A front castor of a shelf-carrying robot needs a raised seat between the frame's floor plate and a 6 mm girder, which runs lengthwise above the castor and is cut to suit the seat. Measured from the swivel axis and the ground, the castor's top plate is 80 mm square, has four 9 mm holes on a 60 mm square, and meets the seat at 100 mm height. The floor plate is 4 mm thick with its top at 30 mm, and has a 144 mm round hole in which the castor swivels. The castor pushes up with 2 kN when a floor joint puts the pair's load on one side during braking. This force acts at its wheels, whose axle trails 28 mm from the swivel axis, lengthwise when the robot drives straight. Two per robot make 2,000 a year, for indoor use.

The seat must bridge a 144 mm hole and bring 2 kN into floor and girder. A hat bent from 8 mm S235 does this in one piece: its legs stand 144 mm apart inside, just astride the hole, and its top is 84 mm wide. The wheels trail toward one leg, which even without the girder's help takes 2 x (76 + 28)/152 = 1.37 kN. At 46 mm from that leg this gives 63 N m, and 63,000/725 = 87 MPa across the screw holes, against a yield of 235 MPa.

The 8 mm top also gives the castor's M8 screws a full diameter of thread, tapped after welding. Each leg has two 16 mm tabs, 32 mm either side of the middle. A slot on the middle line would break into the round hole.

CAD program (build123d, mm):

```python
"""Castor seat."""

from build123d import *

LENGTH = 925
WIDTH = 620
FLOOR_Z = 26
FLOOR_T = 4
SEAT_T = 8
FLOOR_TOP = FLOOR_Z + FLOOR_T
CASTOR_H = 100
CASTOR_HOLES = 60
SEAT_HALF = 80
TAB_Z = 24
TAB_L = 30
SEAT_TAB_L = 16
SEAT_TAB_Y = 32
CUT = Mode.SUBTRACT


def four(size, centre=(0, 0)):
    """The corners of a rectangular hole pattern."""
    return [(centre[0] + i * size[0] / 2, centre[1] + j * size[1] / 2) for i in (-1, 1) for j in (-1, 1)]


def rect(w, h, r=0, at=(0, 0)):
    with BuildSketch() as sketch:
        with Locations(at):
            RectangleRounded(w, h, r) if r else Rectangle(w, h)
    return sketch.face()


def span(x0, x1, y0, y1, r=0):
    return rect(abs(x1 - x0), abs(y1 - y0), r, ((x0 + x1) / 2, (y0 + y1) / 2))


def disc(d, at=(0, 0)):
    with BuildSketch() as sketch:
        with Locations(at):
            Circle(d / 2)
    return sketch.face()


def outline(*points):
    """A polygon; a third number rounds that corner."""
    with BuildSketch() as sketch:
        Polygon(*[p[:2] for p in points], align=None)
        for x, y, r in (p for p in points if len(p) == 3):
            fillet(sketch.vertices().sort_by_distance((x, y, 0))[0], r)
    return sketch.face()


def pad(sketch, start, end, mode=Mode.ADD, along="z"):
    """Extrudes a sketch into the piece. Its coordinates are (x, y) along z, (x, z) along y and (y, z) along x."""
    plane, way = {"z": (Plane.XY, Vector(0, 0, 1)), "y": (Plane.XZ, Vector(0, 1, 0)), "x": (Plane.YZ, Vector(1, 0, 0))}[along]
    return extrude(Pos(way * min(start, end)) * (plane * sketch), amount=abs(end - start), dir=way, mode=mode)


def drill(d, points, start, end, along="z"):
    for point in points:
        pad(disc(d, point), start, end, CUT, along)


def folded(line, t, r):
    """The section of a bent sheet from the corners of its middle line."""
    points = [Vector(p) for p in line]
    ways = [(b - a).normalized() for a, b in zip(points, points[1:])]
    sides = {1: [], -1: []}
    for point, a, b in zip(points, [ways[0], *ways], [*ways, ways[-1]]):
        mitre, turn = Vector(-a.Y - b.Y, a.X + b.X) / (1 + a.dot(b)), a.cross(b).Z
        for side, corners in sides.items():
            p = point + mitre * (side * t / 2)
            corners.append((p.X, p.Y, r if turn * side > 0 else r + t) if abs(turn) > 1e-6 else (p.X, p.Y))
    return outline(*sides[-1], *sides[1][::-1])


SEAT_TOP = CASTOR_H + SEAT_T


def hat(half, top):
    half, top = half - SEAT_T / 2, top - SEAT_T / 2
    return [(-half, TAB_Z), (-half, top), (half, top), (half, TAB_Z)]


SEAT_BEND = hat(SEAT_HALF, SEAT_TOP), SEAT_T, 10


def tab(middle, length=TAB_L):
    return span(middle - length / 2, middle + length / 2, TAB_Z, FLOOR_TOP)


def leave_tabs(*tabs):
    """Cuts the legs of a bent piece back to the floor's top, all but their tabs."""
    with BuildSketch() as waste:
        add(tab(0, WIDTH))
        add(tabs, mode=CUT)
    pad(waste.sketch, -LENGTH, LENGTH, CUT, "x")


with BuildPart() as seat:
    pad(folded(*SEAT_BEND), -42, 42, along="y")
    leave_tabs(tab(-SEAT_TAB_Y, SEAT_TAB_L), tab(SEAT_TAB_Y, SEAT_TAB_L))
    drill(8, four((CASTOR_HOLES, CASTOR_HOLES)), CASTOR_H, SEAT_TOP)

result = seat.part
```
